- Equipment plate in a floating drone's hull, carrying about 7 kg; 50 a year.
- Goes in through a 258 mm bore. Datum: centre; x out along each named direction.
- 0°, 90°, 180°, 270°: hangers rise at 125 out, M3 at (113.5, ±9); battery pockets, 51 × 44 mm, pass through at 82 out, M3 at (52.5, 0), (52.5, ±15), (111.5, 0). On each pocket's flange an XT60 socket at (115, 25) and an MR30 socket at (114, −24), their leads going down.
- Four diagonals: M5 posts of a 2.8 kg keel at (82, −42); speed controllers, 30 × 17 mm, stuck on below at (84, 27).
- 45° and 135°: circuit boards at 88 out, on self-clinching M3 standoffs 48 × 52 apart; converter brackets below, M3 at (78, −26) and (98, −26); leads pass at (101, ±41).
- 315°: power board, on the same standoffs at (115, ±36.5), (76, 36.5), (65, −24); sockets underneath, four at x 76.5 and 86, y −10 and −27, and a row at x 114.5, y −20 to 20.
- Centre: M3 posts at (±40, ±13); a computer, 60 × 24 mm, passes through at (0, −26), M3 at (±18, −4).
- A hose coupling, 34 × 19 mm, passes through at 42 out on 45°, its length along 0°.
- Leads come up from the hull's floor. Damp air.

Almost everything here is a hole in the right place, so the deck is a flat laser-cut plate, with its small holes drilled in a jig.

It is 256 mm across, which leaves 1 mm a side in the bore. Aluminium 5052 resists damp salt air. At 4 mm it gives an M3 screw eight turns of thread, so brackets and pockets need no nuts. Seven kilograms put only 17 N on each hanger.

The pocket windows have 0.3 mm of play a side. Between each window and its hanger's slot 12.7 mm of plate remains, where the hanger's foot is screwed on.

The diagonals carry the boards. Six of their standoffs have their centres only 4.6 to 5.8 mm from a window, and the usual least is 6 mm. The window's edge could bulge there, so a steel block that fits the window backs it while they are pressed in. Windows under the power board open the way to its sockets. The free diagonal at 225° gets a hole of 56 × 48 mm, through which the leads from the floor are drawn up by hand.

Left as the laser cuts them, the rim and all windows would have sharp edges, which can cut fingers and the soft skin of the battery leads. They are broken by 0.5 mm on both faces before the small holes are drilled, since the standoffs' holes must stay sharp to grip. This leaves 3 mm of each window's wall for the steel block to bear on.

The model, in CadQuery:

```python
"""Deck."""

import math
import cadquery as cq

SHEET = 2  # aluminium, for hangers and small plates
CLEAR = {1.6: 1.8, 2: 2.4, 2.5: 2.9, 3: 3.4, 4: 4.5, 5: 5.5}  # clearance holes
STANDOFF_D = 4.2  # self-clinching; a steel block backs the edge of a near window as they are pressed in
LEG_ANGLES = (135, 225, 315, 45)
PIPE_ANGLE = 45
RISER_X = 42
COUPLING_EARS = 13
DECK_R = 128
DECK_T = 4
DECK_CHAMFER = 0.5  # on rim and windows, for fingers and leads
STAY_X = 125
STAY_W = 28
STAY_FOOT_SCREWS = [(113.5, -9), (113.5, 9)]
KEEL_POST_AT = (82, -42)
PACK_ANGLES = (0, 90, 180, 270)
PACK_X = 82
POCKET = (47, 37)
POCKET_RELIEF = (38, 40)
POCKET_WALL = 2
POCKET_OUTSIDE = (POCKET[0] + 2 * POCKET_WALL, POCKET_RELIEF[1] + 2 * POCKET_WALL)
STRAP_SCREW_X = 29.5
POCKET_SCREWS, STRAP_SCREWS = [(-STRAP_SCREW_X, side * 15) for side in (-1, 1)], [(side * STRAP_SCREW_X, 0) for side in (-1, 1)]
XT60_AT = (33, 25)
MR30_AT = (32, -24)
SOCKET_WINDOWS = (7.5, 14), (5.5, 10)  # in the deck under those two sockets, for their leads
BOARD_ANGLES, POWER_ANGLE, HAND_HOLE_ANGLE = (135, 45), 315, 225
PORT_AT, PORT_D = (101, 41), 18
HANGER_AT = (88, -14)
HANGER_SCREWS = [(-10, -12), (10, -12)]
BOARD_X = 88
BOARD_HOLES = (48, 52)
POWER_X = 90
POWER_HOLES = [(25, -36.5), (25, 36.5), (-14, 36.5), (-25, -24)]
COMPUTER_Y = -14
COMPUTER_SCREWS = [(-18, 10), (18, 10)]
POST_GRID = (80, 26)
POWER_WINDOWS = [((-8.75, -18.5), (21, 35)), ((24.5, 0), (13, 49))]  # in the deck, for the sockets under the board


def polar(r, angle):
    return r * math.cos(math.radians(angle)), r * math.sin(math.radians(angle))


def corners(w, h):
    return [(i * w / 2, j * h / 2) for j in (-1, 1) for i in (-1, 1)]


RISER_AT = polar(RISER_X, PIPE_ANGLE)


def diagonal(angle, x, y, z=0):
    return cq.Location((0, 0, 0), (0, 0, 1), angle) * cq.Location((x, y, z))


def turned(points, angles):
    """Those points about each of these directions."""
    return [diagonal(a, x, y).toTuple()[0][:2] for a in angles for x, y in points]


def window(w, h, r, place):
    """A cutter for a window with rounded corners."""
    return cq.Workplane("XY").box(w, h, DECK_T, centered=(True, True, False)).edges("|Z").fillet(r).val().moved(place)


DECK_TAPS = (turned([(PACK_X + x, y) for x, y in POCKET_SCREWS + STRAP_SCREWS] + STAY_FOOT_SCREWS, PACK_ANGLES) + corners(*POST_GRID)
             + turned([(HANGER_AT[0] + x, HANGER_AT[1] + y) for x, y in HANGER_SCREWS], BOARD_ANGLES) + [(x, COMPUTER_Y + y) for x, y in COMPUTER_SCREWS])
BOARD_POSTS = turned([(BOARD_X + x, y) for x, y in corners(*BOARD_HOLES)], BOARD_ANGLES) + turned([(POWER_X + x, y) for x, y in POWER_HOLES], [POWER_ANGLE])
KEEL_POSTS = turned([KEEL_POST_AT], LEG_ANGLES)

part = cq.Workplane("XY").circle(DECK_R).extrude(DECK_T)
for angle in PACK_ANGLES:
    part = part.cut(window(POCKET_OUTSIDE[0] + 0.6, POCKET_OUTSIDE[1] + 0.6, 2, diagonal(angle, PACK_X, 0)))
    for size, (x, y) in zip(SOCKET_WINDOWS, (XT60_AT, MR30_AT)):
        part = part.cut(window(*size, 2, diagonal(angle, PACK_X + x, y)))
    part = part.cut(window(11 + 4 * SHEET, STAY_W + 2, 2, diagonal(angle, STAY_X + 5, 0)))
part = part.pushPoints(turned([PORT_AT, (PORT_AT[0], -PORT_AT[1])], BOARD_ANGLES)).circle(PORT_D / 2).cutBlind(DECK_T)
for (x, y), size in POWER_WINDOWS:
    part = part.cut(window(*size, 2, diagonal(POWER_ANGLE, POWER_X + x, y)))
part = (
    part
    .cut(window(56, 48, 10, diagonal(HAND_HOLE_ANGLE, 90, -8)))  # the leads from the hull's floor are drawn up through here
    .cut(window(64, 33, 2, diagonal(0, 0, COMPUTER_Y - 13.5)))
    .pushPoints([RISER_AT]).slot2D(2 * COUPLING_EARS + 12, 25).cutBlind(DECK_T)
    .faces("|Z").edges().chamfer(DECK_CHAMFER)
)
# after the chamfer, since the standoffs' holes must stay sharp
for places, d in ((DECK_TAPS, 3), (BOARD_POSTS, STANDOFF_D), (KEEL_POSTS, CLEAR[5])):
    part = part.pushPoints(places).circle(d / 2).cutBlind(DECK_T)

result = part
```
